- Carries the moving end of an energy chain on a travelling steel slide.
- Datum: the slide's top face, its end edge, and the chain's centre line across that edge.
- The chain's end plate is 50 mm long and has four M6 screws on a 30 mm square. Its underside lies 320 mm above the slide, and its middle 22 mm outside the edge. The chain arrives from outside.
- The slide is 30 mm thick and can be drilled and tapped.
- Room on the slide: another foot plate begins 37 mm to one side of the centre line, and a second one 90 mm in from the edge.
- The chain pushes or pulls with up to 150 N along the travel, thousands of times a month.
- 30 a year.

The chain's end hangs outside the slide while the only footing is inside, so the natural shape is a Z. It is one strip of S235, 70 mm wide and 8 mm thick, with two bends of 12 mm inside radius. There is no weld to crack under a load that keeps reversing.

The web stands 24 mm in from the edge. The foot runs 62 mm inward from the middle of the web and stops 4 mm short of the next plate. Half the width, 35 mm, clears the plate at the side by 2 mm. The top reaches outward under the end plate's whole length.

At the lower bend, 150 × 320 = 48,000 N mm acts on 70 × 8² / 6 = 747 mm³, which is 64 MPa. The top sways by about 3 mm. A 5 mm strip would sway four times as far.

Two M8 screws hold the foot. The chain's M6 threads are cut straight into the 8 mm top.

The part in build123d (millimetres):

```python
"""Chain bracket."""

from collections import namedtuple
from build123d import *

CLEAR = {3: 3.4, 4: 4.5, 5: 5.5, 6: 6.6, 8: 9, 10: 11, 12: 13.5, 16: 17.5, 20: 22}
FACED = 2
TRACK_TUBE = (150, 120, 8, 16)  # width, height, wall, corner
TRACK_Z = 105
TIE_TUBE = (100, 80, 8, 16)
TIE_TOP = TRACK_Z + TIE_TUBE[1] / 2
TRACK_PAD = (60, 15, 20)
PAD_TOP = TRACK_Z + TRACK_TUBE[1] / 2 + TRACK_PAD[1]
FLOOR_TROUGH = (2650, 102, 90, 3)
Guide = namedtuple("Guide", "width height screw grip pitch holes length block tall square thread")
GUIDE_45 = Guide(45, 38, 12, 21, 210, 15, 3150, (139, 86), 70, 60, (10, 17))  # a screw at every second 105 pitch
SLIDE = (860, 1600, 30)
BLOCK_TOP = PAD_TOP + GUIDE_45.tall
SLIDE_Z = BLOCK_TOP - FACED
SLIDE_TOP = SLIDE_Z + SLIDE[2]
CHAIN_R = 225
CHAIN_END = 50
CHAIN_HOLES = (30, 30)
BRACKET_W, BRACKET_T, BRACKET_R, BRACKET_FOOT, BRACKET_HOLES = 70, 8, 12, 62, [(-20, 42), (20, 42)]
FLOOR_BRACKET = (TIE_TOP + FLOOR_TROUGH[3] + 2 * CHAIN_R - SLIDE_TOP, 46)  # height, and reach from the web to the middle of the chain's screws


def up(z, x=0, y=0):
    """A face that looks toward +z."""
    return Plane((x, y, z), x_dir=(1, 0, 0), z_dir=(0, 0, 1))


def corners(length, width, at=(0, 0)):
    return [(at[0] + x * length / 2, at[1] + y * width / 2) for x in (-1, 1) for y in (-1, 1)]


def rod(diameter, z0, z1, plane=Plane.XY):
    return Solid.make_cylinder(diameter / 2, z1 - z0, plane.offset(z0))


def remove(*shapes):
    add(list(shapes), mode=Mode.SUBTRACT)


def drill(plane, spots, diameter, depth):
    remove(*[plane * Pos(x, y) * rod(diameter, -depth, 0) for x, y in spots])


def make_chain_bracket(height, reach):
    """A Z with its web on y = 0: the foot points toward +y, and the chain's moving end lies on the top."""
    low, high = BRACKET_T / 2, height - BRACKET_T / 2
    with BuildPart() as part:
        with BuildSketch(Plane.YZ):
            with BuildLine():
                FilletPolyline((BRACKET_FOOT, low), (0, low), (0, high), (-reach - CHAIN_END / 2, high), radius=BRACKET_R + BRACKET_T / 2)
            trace(line_width=BRACKET_T)
        extrude(amount=BRACKET_W / 2, both=True)
        drill(up(BRACKET_T), BRACKET_HOLES, CLEAR[8], BRACKET_T)
        drill(up(height, 0, -reach), corners(*CHAIN_HOLES), 6, BRACKET_T)
    return part.part


result = make_chain_bracket(*FLOOR_BRACKET)
```
